Users open this top lid of a cleaning robot to lift out its water tank, and it carries the controls. In mm ahead of the hinge axis and from the centre line, it fills an opening about 284 wide whose front lies some 389 ahead, with a seat 10 below its top; just before the hinge the seat has a gap 66 wide and 4 deep for ribs. A touch screen, 182 × 112 with a body 166 × 98 behind the glass, is centred at 297. A 22 stop button and a 19 power button stand at 61, 85 to the right and left, and a lidar at 64 has screws 17 to either side. A steel plate, 45 wide, joins the lid to the hinge by M4 screws at 32 and 48, 12 to either side, and is itself screwed to the hinge from above at 12, 14 to either side; a latch keeper is fixed at 374. Two inlays 1 thick lie in the top: an oval, 99 × 56, at 177 and a hinge cover, 56 × 22, at 7. Hinge friction is 3 N m, and a user may push the open lid's nose with 50 N. 4,000 a year.

The push on the open lid governs: 50 × 0.385 = 19 N m, all of it entering near the hinge. PC-ABS is chosen for toughness, injection moulded with a 3 mm skin and a rim 10 deep.

Six ribs run forward from the hinge to a cross rib 227 ahead of the axis, behind the screen. They are 1.8 thick and reach 13 below the top. Without them the torque would bend the thin skin beside the steel plate. Their stress is an estimated 48 MPa, close to what the material bears, so this needs a test. A second cross rib and two side ribs stiffen the rest.

The screen lies in a rebate 1.4 deep with 0.5 of play around it, over an opening 168 × 100. The plate's screws are countersunk from above, so that the lidar's foot sits flat over them.

Diagonal grooves 0.15 deep cross the top but stop at the buttons and the lidar, which need smooth seats. The lidar's seat is 80 square, because the foot is about 77 across and stands on its outer wall: with a seat of 72 the grooves would run under that wall and could lead water in.

The model, in CadQuery:

```python
"""Lid. Its top is z = 0 and its nose points to -y; the hinge axis lies at y = 197, z = -8.2."""

import math
from itertools import accumulate
import cadquery as cq

SIDES = (1, -1)  # left, right
WALL = 3
M4_CLEAR = 4.5
LID_PLAN = [(0, -188), (50, -185), (88, -178), (110, -163), (121, -136), (130, -90), (136, -36), (140, 24), (140, 82), (134, 122), (117, 152), (87, 173), (50, 183), (0, 187)]
LID_TILT, LID_HEIGHT = 6.2, 546.6
TOP_PLANE = (LID_HEIGHT, math.tan(math.radians(LID_TILT)))
LID = cq.Location((0, 0, LID_HEIGHT), (1, 0, 0), LID_TILT)
LID_DEPTH = 10
TAB_W, TAB_END, TAB_COVER = 108, 204, (56, 22, 190)
SCREEN, SCREEN_Y = (182, 112), -100
GRAIN_PITCH, GRAIN_W, GRAIN_DEPTH = 5, 1.4, 0.15  # the lid's diagonal grooves
OVAL, OVAL_Y = (99, 56), 20
BUTTON_X, BUTTON_Y = 85, 136
LIDAR_Y = 133
LIDAR_SCREW_X = 17
BRACE_TOP = -3.5
LID_SCREWS, BRACE_SCREWS, BRACE_Y = [(s * 14, 185) for s in SIDES], [(s * 12, y) for s in SIDES for y in (149, 165)], (142, 192)
KEEPER_W = -12
KEEPER_SCREWS = [(s * 12, -177) for s in SIDES]
CROSS_RIBS, LID_RIBS = (-30, 75), [(24.5, 190), (30, 190), (35.5, 162)]  # y of the lid's cross ribs; x and rear end of the ribs that run back from the first


def group(*shapes):
    return cq.Workplane("XY").newObject(list(shapes))


def span(x0, x1, y0, y1, z0, z1):
    return cq.Workplane("XY", origin=(x0, y0, z0)).box(x1 - x0, y1 - y0, z1 - z0, centered=False).val()


def rod(at, d, length, draft=0):
    """An upright cylinder from at; with draft it narrows on its way up."""
    if draft:
        return cq.Solid.makeCone(d / 2, d / 2 - length * math.tan(math.radians(draft)), length, cq.Vector(*at), cq.Vector(0, 0, 1))
    return cq.Solid.makeCylinder(d / 2, length, cq.Vector(*at), cq.Vector(0, 0, 1))


def boss(at, d, pilot, length):
    """A cored boss, from its seat toward the wall that it stands on."""
    return rod(at, d, length, -0.6).cut(rod(at, pilot, length, 0.6))


def pad(at, w, h, r, length, draft=0):
    """A rounded rectangle drawn down from at; with draft it narrows on its way."""
    plane = cq.Plane(origin=at, xDir=(1, 0, 0), normal=(0, 0, -1))
    profile = cq.Sketch().rect(w, h).vertices().fillet(r)
    return cq.Workplane(plane).placeSketch(profile).extrude(length, taper=draft).val()


def height(plane, y):
    return plane[0] + plane[1] * y


def both(half):
    """The whole of an outline whose left half is given."""
    return [*half, *[(-x, y) for x, y in half[::-1] if x]]


def inward(half, inset):
    """A plan moved in along its normals."""
    ring, moved = [cq.Vector(*p) for p in both(half)], []
    for k in range(len(half)):
        back, on = ring[k] - ring[k - 1], ring[k + 1] - ring[k]
        way = (back.normalized() * on.Length + on.normalized() * back.Length).normalized()
        moved.append((ring[k].x - way.y * inset if half[k][0] else 0, ring[k].y + way.x * inset))
    return moved


def form(rows):
    """A body with straight flanks through rows of (plan, height)."""
    rings = [both(half) for half, _ in rows]
    middle = rings[len(rings) // 2]
    knots = [0, *accumulate(math.dist(a, b) for a, b in zip(middle, middle[1:] + middle[:1]))]
    way = cq.Vector(1, 0, 0)
    sections = [
        cq.Edge.makeSpline([cq.Vector(x, y, z) for x, y in ring + ring[:1]], tangents=[way, way], parameters=knots, scale=False)
        for ring, (_, z) in zip(rings, rows)
    ]
    body = cq.Solid.makeLoft([cq.Wire.assembleEdges([edge]) for edge in sections], True)
    for face in body.Faces():
        if face.geomType() == "BSPLINE":  # a knot at mid height leaves the shape as it is and speeds up cuts
            face._geomAdaptor().InsertVKnot(sum(face._uvBounds()[2:]) / 2, 1, 1e-6, False)
    return cq.Workplane(obj=body)


def lid_form(inset):
    main = form([(inward(LID_PLAN, inset - 0.6), -30), (inward(LID_PLAN, inset), -inset)])
    tab = pad((0, TAB_END - 20 + 4 * inset, -inset), TAB_W - 2 * inset, 40 + 8 * inset + 2 * bool(inset), 4, 30 - inset, -1)
    return main.union(tab)


def lidar_screws():
    """Upright screws through the sloping lid, at their heads."""
    return [cq.Location((s * LIDAR_SCREW_X, LIDAR_Y, height(TOP_PLANE, LIDAR_Y) - 4)) for s in SIDES]


def lid_grain():
    """Cuts the lid's grooves, and leaves smooth seats for the buttons and the lidar."""
    teeth = [(k * GRAIN_PITCH + u * GRAIN_W, z) for k in range(-42, 45) for u, z in ((-1, GRAIN_DEPTH), (0, -GRAIN_DEPTH), (1, GRAIN_DEPTH))]
    comb = (
        cq.Workplane("YZ", origin=(-260, 0, 0))
        .polyline([*teeth, (teeth[-1][0], 2), (teeth[0][0], 2)])
        .close()
        .extrude(520)
        .rotate((0, 0, 0), (0, 0, 1), 45)
    )
    seats = [rod((s * BUTTON_X, BUTTON_Y, -1), d, 4) for s, d in zip(SIDES, (24, 37))] + [pad((0, LIDAR_Y + 1, 3), 80, 80, 14, 4)]  # the lidar's foot is 77 across
    return comb.cut(group(*seats), clean=False)


cover_w, cover_h, cover_y = TAB_COVER
lid = lid_form(0).intersect(span(-200, 200, -250, 250, -LID_DEPTH, 5))

ribs = [pad((s * 108, -5, 0), 1.8, 230, 0.6, 8, 0.5) for s in SIDES] + [pad((0, y, 0), 217, 1.8, 0.6, 8, 0.5) for y in CROSS_RIBS]
posts = [boss((x, y, KEEPER_W), 6.5, 2.3, 11) for x, y in KEEPER_SCREWS]
seats = [rod((0, 0, 0), 10, 3, -10).moved(LID.inverse * place) for place in lidar_screws()] + [
    span(-24, 24, BRACE_Y[0] - 1, TAB_END + 1, BRACE_TOP, 0),
    span(-31, 31, cover_y - 14, TAB_END + 1, BRACE_TOP, 0),
]
lid = lid.cut(lid_form(WALL).cut(group(*ribs, *posts, *seats)))

lid_ribs = [pad((s * x, (CROSS_RIBS[0] + end) / 2, -2), 1.8, end - CROSS_RIBS[0], 0.6, 11, 0.5) for s in SIDES for x, end in LID_RIBS]  # carry the hinge's torque into the lid
keeper_posts = [boss((x, y, KEEPER_W), 6.5, 2.3, 3) for x, y in KEEPER_SCREWS]
lid = lid.union(group(*lid_ribs, *keeper_posts))

tail_chamfer = (
    cq.Workplane("YZ", origin=(-60, 0, 0))
    .polyline([(TAB_END - 2, 0.1), (TAB_END + 2, -3.9), (TAB_END + 2, 0.1)])
    .close()
    .extrude(120)
)
screen_seat = pad((0, SCREEN_Y, 0), SCREEN[0] + 1, SCREEN[1] + 1, 3.5, 1.4)
screen_window = pad((0, SCREEN_Y, 0), SCREEN[0] - 14, SCREEN[1] - 12, 2, 5)
cover_seat = pad((0, cover_y, 0), cover_w + 0.8, cover_h + 0.8, 2.4, 1.1)

lid = (
    lid.cut(group(tail_chamfer.val(), screen_seat, screen_window, cover_seat))
    .pushPoints([(0, OVAL_Y)])
    .slot2D(OVAL[0] + 0.8, OVAL[1] + 0.8)
    .pushPoints([(-BUTTON_X, BUTTON_Y)])
    .circle(17.5)
    .cutBlind(-1.1)
    .pushPoints([(-BUTTON_X, BUTTON_Y)])
    .circle(11.15)
    .pushPoints([(BUTTON_X, BUTTON_Y)])
    .circle(9.6)
    .pushPoints([(0, LIDAR_Y + 1)])
    .circle(6)
    .pushPoints([(s * LIDAR_SCREW_X, LIDAR_Y + 0.6) for s in SIDES])
    .circle(2)
    .pushPoints(LID_SCREWS)
    .circle(4.5)
    .cutBlind(-5)
    .pushPoints(BRACE_SCREWS)
    .cskHole(M4_CLEAR, 2 * 4.55, 90, depth=4)
)

result = lid.cut(lid_grain())
```
